An oak door frame on a bedside cabinet needs a flat panel to fill it and to keep it from going out of square when someone presses 150 N down on the knob. The clear opening in the frame is 387 mm wide and 365 mm high. All four inner edges have a groove 6 mm deep and 6.4 mm wide. The panel is seen from the front and must match the frame. The room's air changes from dry in winter to damp in summer, and the number is 600 a year.

To brace the frame, the panel has to be glued into its grooves, and that rules out solid oak. With upright grain, a board this wide would move about 1.5 % of 398 mm, or 6 mm over the year, and split or force the mitres. Oak-veneered plywood hardly moves and looks the same from the front.

Six millimetre sheet fits the 6.4 mm groove and leaves room for glue and for sheet at its thickest. The panel is a plain rectangle, 398 × 376 mm, sawn from the sheet. It enters each groove by 5.5 mm, so it has 0.5 mm at every edge and cannot hold the frame's corners open.

The part in FreeCAD (millimetres):

```python
"""Door panel."""

import FreeCAD as App
import Part
from FreeCAD import Vector

CASE_W = 552
POST_W = 42
DOOR_OPENING = 446
GAP = 2.5
THIN_T = 6
GROOVE_D = 6
PLAY = 0.5
OPENING = CASE_W - 2 * POST_W
FRONT_W = OPENING - 2 * GAP
DOOR_H = DOOR_OPENING - 2 * GAP
FRAME_W = 38

border = 2 * (FRAME_W - GROOVE_D + PLAY)

width = FRONT_W - border
height = DOOR_H - border

result = Part.makeBox(width, THIN_T, height, Vector(-width / 2, -THIN_T / 2, -height / 2))
Part.show(result)
```
